The head of a lifting arm is an upright steel tube, closed on top by a screwed lid that comes off for service. The tube's 6 mm wall is too thin to take screws, so something in its mouth must.

Requirements:
- Tube 245 mm outside and 233 mm inside, as rolled; the inside may be up to 2.5 mm smaller.
- The lid lies on the tube's top edge. It weighs 2.2 kg and has four holes for M6 screws on a 211 mm circle, 90° apart.
- Below, on the tube's axis, sits a bearing hub 148 mm across. Its bearing, nut and slip ring go in from above, with tools round them.
- Fixed for life; painted with the head, used indoors.
- 120 a year.

The screws sit only 11 mm inside the tube's nominal wall, so a narrow ring is enough. It is laser-cut from 8 mm S235 and welded into the mouth, its top flush with the tube's edge. Any weld on top is ground flat, or the lid would ride on it. Then the ring is tapped M6 in four places. Tapping comes last because welding heat and spatter would spoil the threads. The full 8 mm is thread, 1.3 times the screw's diameter, which is ample for a 2.2 kg lid.

A bore of 190 mm leaves 21 mm all round the hub for tools. The ring is 230 mm outside, so it enters an undersize tube, and six nibs reaching to 232.9 mm centre it; they are filed where the tube is tight. Between thread and edge there remain 6.5 mm outside and 7.5 mm inside.

The model, in FreeCAD:

```python
"""Lid ring."""

import FreeCAD as App
import Part
from FreeCAD import Vector
from math import cos, radians, sin

UP = Vector(0, 0, 1)
WELD_GAP, TUBE_GAP = 0.05, 1.5  # play at a weld: to a turned face, and to a tube as rolled
NIB_W, NIB_COUNT = 8, 6  # they centre a ring across that gap, and are filed to suit the tube


def polar(radius, angle):
    return radius * cos(radians(angle)), radius * sin(radians(angle))


def circle_of(diameter, count, first=0):
    return [polar(diameter / 2, first + k * 360 / count) for k in range(count)]


HUB_RING_T = 8
HEAD_D = 245
HEAD_WALL = 6
LID_RING_BORE = 190
LID_SCREWS = circle_of(211, 4, 45)


def holes(part, points, z, diameter, depth):
    return part.cut([Part.makeCylinder(diameter / 2, depth, Vector(x, y, z), UP) for x, y in points])


def ring(outside, bore, length):
    return Part.makeCylinder(outside / 2, length).cut(Part.makeCylinder(bore / 2, length))


def nibs(tube, height):
    """The nibs of a ring that is welded into a tube."""
    disc = Part.makeCylinder(tube / 2 - WELD_GAP, height)
    parts = []
    for k in range(NIB_COUNT):
        nib = Part.makeBox(4 * TUBE_GAP, NIB_W, height, Vector(tube / 2 - 2 * TUBE_GAP, -NIB_W / 2, 0))
        nib.rotate(Vector(0, 0, 0), UP, 15 + k * 360 / NIB_COUNT)
        parts.append(nib.common(disc))
    return parts


def head_ring(bore):
    tube = HEAD_D - 2 * HEAD_WALL
    body = ring(tube - 2 * TUBE_GAP, bore, HUB_RING_T)
    body.rotate(Vector(0, 0, 0), UP, 15)  # puts the seam of the rim under a nib
    return body.multiFuse(nibs(tube, HUB_RING_T)).removeSplitter()


part = head_ring(LID_RING_BORE)
result = holes(part, LID_SCREWS, 0, 6, HUB_RING_T)
Part.show(result)
```
